A bracket is wanted to carry the left half of an upright sensor frame from a post on a robot's deck. Origin: the robot's middle at deck height; x right, y forward, z up.

The post is 20 mm square, centred at x -38, y 20, and 112 mm high. The bracket lies on its inner face, at x -28, with M4 screws into the post's slot at z 82 and 99. The frame's rear face is at y 84, with an M4 thread at x -29, z 187. Behind the frame hangs a detector, x -88 to 88, y 66 to 84, z 106 to 156; stay clear of it and its lead.

The bracket carries about 3 N at the frame, twice that in knocks, and must not let the frame nod on rough ground. Outdoors, 100 a year.

To avoid the detector, the bracket climbs beside the post and reaches forward above it. A single strip can do this: 3 mm aluminium 5052-H32, laser-cut, bent three times and tumbled.

The upright is 20 mm wide, like the post's face. Above the post's top, two slight bends lead it 18 mm outward. The flange at the front can then fold inward and still have its hole at x -29, 17 mm from the stay's outer face.

The forward arm runs from z 177 to 197, which is 21 mm above the detector. It stands on edge, so the frame's weight bends it across its 20 mm height and not its 3 mm thickness. That is what stops the nodding. Sideways it is softer.

The flange is 26 mm long and lies flat against the frame's back. All three holes are 4.5 mm, which gives the M4 screws a little play to square the frame.

The part in FreeCAD (millimetres):

```python
"""Left stay. Here z is counted from the floor: the deck, the brief's z 0, lies at z 422."""

import FreeCAD as App
import Part
from FreeCAD import Vector

PROFILE = 20
FRAME_POST_X = 38
FRAME_POST_Y = 20
FRAME_Y = 84
STAY_T, STAY_W, STAY_OUT, STAY_Z, STAY_HOLES, STAY_FLANGE, STAY_SCREW = 3, 20, 18, (496, 537, 594, 619), (504, 521), 26, (29, 609)
X = Vector(1, 0, 0)
Y = Vector(0, 1, 0)
Z = Vector(0, 0, 1)


def folded(points, t, width, normal):
    """A strip of thickness t to the left of points, seen against normal, bent with an inside radius of t."""
    ways = [(b - a).normalize() for a, b in zip(points, points[1:])]
    pairs = list(zip([ways[0], *ways], [*ways, ways[-1]]))
    other = [p + normal.cross(a + b) * (t / (1 + a.dot(b))) for p, (a, b) in zip(points, pairs)]
    section = Part.Face(Part.makePolygon([*points, *other[::-1], points[0]]))
    strip = section.extrude(normal * width)
    for p, q, (a, b) in list(zip(points, other, pairs))[1:-1]:
        for corner, r in zip((p, q), (2 * t, t) if a.cross(b).dot(normal) > 0 else (t, 2 * t)):
            middle = corner + normal * (width / 2)
            edges = [e for e in strip.Edges if e.CenterOfMass.distanceToPoint(middle) < 0.001]
            strip = strip.makeFillet(r, edges)
    return strip


def make_right_stay():
    x0, (z0, z1, z2, z3) = FRAME_POST_X - PROFILE / 2, STAY_Z
    x1 = x0 + STAY_OUT
    y0 = FRAME_POST_Y + STAY_W / 2
    upright = folded([Vector(x0, y0, z0), Vector(x0, y0, z1), Vector(x1, y0, z2), Vector(x1, y0, z3)], STAY_T, STAY_W, -Y)
    z4 = z3 - STAY_W
    arm = folded([Vector(x1, FRAME_POST_Y, z4), Vector(x1, FRAME_Y, z4), Vector(x1 - STAY_FLANGE, FRAME_Y, z4)], STAY_T, STAY_W, Z)
    stay = upright.fuse(arm).removeSplitter()
    for z in STAY_HOLES:
        stay = stay.cut(Part.makeCylinder(4.5 / 2, x0, Vector(0, FRAME_POST_Y, z), X))
    x, z = STAY_SCREW
    return stay.cut(Part.makeCylinder(4.5 / 2, STAY_T, Vector(x, FRAME_Y, z), -Y))


result = make_right_stay().mirror(Vector(0, 0, 0), X)
Part.show(result)
```
